This part is the chamber wall of the second stage in a rotary vane vacuum pump. Positions are (x, y) in mm from the shaft axis, y up.
- Steel rotor: 101.92 diameter, 39.94 long. Two vanes, 18 stroke, fully out at the bottom. Running gaps: 0.04 at the top, 0.06 end play.
- Flat plates close both ends. Four M8 screws pass at (±54, −54) and (±54, 36).
- 6 mm dowels: (−38, 47) and (38, −65) fixed here at the rear; (22, 72) and (−58, 60) driven through into the plate in front.
- From the plate in front: gas at (35, 52), ballast air at (−51, 50). Oil gallery, 6 diameter, at (0, 76); it also feeds the top gap.
- Outlet: a flap with two 16-wide fingers, 18 apart, rooted at x = −40, screwed at x = −50, under 10 mm of oil.
- A baffle lies at y = 88.
- Vacuum-tight at 75 °C; 600 a year.

The gaps decide the material. Grey iron grows almost as the steel rotor does, hones well and casts cheaply in sand with a cored bore.

A 120 mm bore set 9 mm below the shaft leaves 0.04 mm at the top and gives the vanes their 18 mm. Machining alone would not hold that gap: it is set on foil between rotor and bore with the joint clamped, and only then are the joint's dowel holes reamed through both pieces. Grinding to 40 mm thick leaves the 0.06 mm end play. The wall round the bore is 9 mm at the parting.

Two 12 mm outlet holes rise to a flat floor at y = 70, where the flap seats. A weir at y = 81 keeps 11 mm of oil over it. Grooves 2 mm deep in the bore lead the last gas into the holes.

Gas enters by a 12 mm deep notch in the front face, ballast air by a 3 mm groove. Both are open to a cutter, so neither needs a core. A plugged drilling from the top crosses the gallery and continues at 3 mm to the sealing line; the gap itself meters the oil. The through dowel holes are a slip fit, and the rear ones hold their pins.

The part in CadQuery (millimetres):

```python
"""Second stator."""

import math
import cadquery as cq

DRAFT = 1  # castings fall away from their parting
PITCH = {3: 0.5, 4: 0.7, 5: 0.8, 6: 1, 8: 1.25}
CLEAR = {3: 3.4, 4: 4.5, 5: 5.5, 6: 6.6, 8: 9}
TOP = 143
HALF_W = 108
BALLAST = (24, -51)
BORE_D, ROTOR_D = 120, 102  # 0.206 L a turn
BORE_AT = (0, (ROTOR_D - BORE_D) / 2)
STAGE2 = 40
BODY_R, BODY_TOP = 69, 88
BODY = [(-65, -65, 11), (0, -65), (0, -74), (50, -74, 11), (65, -59, 11), (65, 46, 8), (14, BODY_TOP + 3, 8), (-65, BODY_TOP + 3, 3)]
BOLTS = [(-54, -54), (54, -54), (54, 36), (-54, 36)]
DOWELS = [(-38, 47), (38, -65)]
DOWEL_DEPTH = 10
UPPER_DOWELS = [(22, 72), (-58, 60)]  # through this part into the plate in front
DOWEL_TIGHT = 5.99
DOWEL_SLIP = 6.02
GALLERY = (0, 76)
AIRWAY = (BALLAST[1], 50)
WAY_D = 6
INJECTION_D = 3
INJECTION_TOP = 18
PLUG_D = 8
PLUG_PITCH = 1
PLUG_TAP = 11
TRANSFER = (-24, 57)
TRANSFER_END = (35, 52)
GAS_D = 12
NOTCH_END = (38, 32)
NOTCH_DEPTH = 12
SCOOP_D, SCOOP_W, SCOOP_DEPTH, SCOOP_TURN = 50, 6, 2, 119  # grooves in the bore that lead the gas into the outlet ports
AIR_GROOVE_END, AIR_GROOVE = (-41, 31), 3
WELL, WELL_FLOOR, WEIR = (-58, -12), 70, 81
FLAPS2 = (STAGE2 / 2,)
FINGERS = (-9, 9)
FLAP_ROOT = -40
FLAP_SCREW = -10


def circle_of(pcd, count, start, at=(0, 0)):
    turns = [math.radians(start + 360 * k / count) for k in range(count)]
    return [(at[0] + pcd / 2 * math.cos(a), at[1] + pcd / 2 * math.sin(a)) for a in turns]


SCOOP_AT = circle_of(BORE_D + 2 * SCOOP_DEPTH - SCOOP_D, 1, SCOOP_TURN, BORE_AT)[0]


def from_below():
    """The rear face, z = 0, looking into the part toward the front; points are (x, y)."""
    return cq.Workplane("XY")


def from_top(level):
    """A face that looks toward +Y, looking into the part; points are (x, z)."""
    return cq.Workplane("XZ", origin=(0, level, 0))


def holes(face, points, d, depth):
    return face.pushPoints(points).circle(d / 2).extrude(depth)


def outline(corners):
    """A polygon of (u, v) corners; a third number rounds that corner."""
    shape = cq.Sketch().polygon([c[:2] for c in corners + corners[:1]])
    for u, v, radius in (c for c in corners if len(c) == 3):
        shape = shape.reset().vertices(cq.selectors.NearestToPointSelector((u, v, 0))).fillet(radius)
    return shape.reset()


def body_casting(thickness):
    """The outside of a stator or plate, drafted both ways from its parting."""
    section = (
        outline(BODY)
        .push([BORE_AT])
        .circle(BODY_R)
        .reset()
        .clean()
        .vertices()
        .filter(lambda v: abs(math.dist((v.X, v.Y), BORE_AT) - BODY_R) < 0.01 and abs(v.X) < BODY_R - 1)
        .fillet(6)
        .reset()
    )
    return (
        cq.Workplane("XY")
        .placeSketch(section)
        .extrude(thickness / 2, taper=DRAFT)
        .mirror("XY", union=True)
        .translate((0, 0, thickness / 2))
    )


def fingers(x, flaps):
    return [(x, z + side) for z in flaps for side in FINGERS]


# casting, with its top face machined flat
stator = body_casting(STAGE2).intersect(cq.Workplane("XY").box(2 * HALF_W, 2 * BODY_TOP, 4 * STAGE2))

# bolts and upper dowels
stator = stator.cut(holes(from_below(), BOLTS, CLEAR[8], STAGE2))
stator = stator.cut(holes(from_below(), UPPER_DOWELS, DOWEL_SLIP, STAGE2))

# bore and well
stator = stator.cut(holes(from_below(), [BORE_AT], BORE_D, STAGE2))
well = [(WELL[0], WELL_FLOOR), (WELL[1], WELL_FLOOR), (WELL[1], TOP), (-HALF_W, TOP), (-HALF_W, WEIR), (WELL[0], WEIR)]
stator = stator.cut(cq.Workplane("XY").polyline(well).close().extrude(STAGE2))

# outlet ports and their scoops
stator = stator.cut(holes(from_top(WELL_FLOOR), fingers(TRANSFER[0], FLAPS2), GAS_D, 30))
for _, z in fingers(0, FLAPS2):
    scoop = cq.Workplane("XY", origin=(*SCOOP_AT, z - SCOOP_W / 2)).circle(SCOOP_D / 2).extrude(SCOOP_W)
    stator = stator.cut(scoop)

# tapped holes for the flap screws
screws = fingers(FLAP_ROOT + FLAP_SCREW, FLAPS2)
stator = stator.cut(holes(from_top(WELL_FLOOR), screws, 4, 9))
stator = stator.cut(holes(from_top(WELL_FLOOR), screws, 4 - PITCH[4], 9 + 2 * PITCH[4]))

# lower dowels and oil gallery
stator = stator.cut(holes(from_below(), DOWELS, DOWEL_TIGHT, DOWEL_DEPTH))
stator = stator.cut(holes(from_below(), [GALLERY], WAY_D, STAGE2))

feed = [(0, STAGE2 / 2)]  # the gap over the rotor meters this oil
for d, depth in [(PLUG_D, PLUG_TAP), (PLUG_D - PLUG_PITCH, INJECTION_TOP), (INJECTION_D, BODY_TOP)]:
    stator = stator.cut(holes(from_top(BODY_TOP), feed, d, depth))

# gas notch and air groove
for a, b, width, depth in [(TRANSFER_END, NOTCH_END, GAS_D, NOTCH_DEPTH), (AIRWAY, AIR_GROOVE_END, AIR_GROOVE, AIR_GROOVE)]:
    groove = (
        cq.Workplane("XY", origin=(0, 0, STAGE2))
        .center((a[0] + b[0]) / 2, (a[1] + b[1]) / 2)
        .slot2D(math.dist(a, b) + width, width, math.degrees(math.atan2(b[1] - a[1], b[0] - a[0])))
        .extrude(-depth)
    )
    stator = stator.cut(groove)

result = stator
```
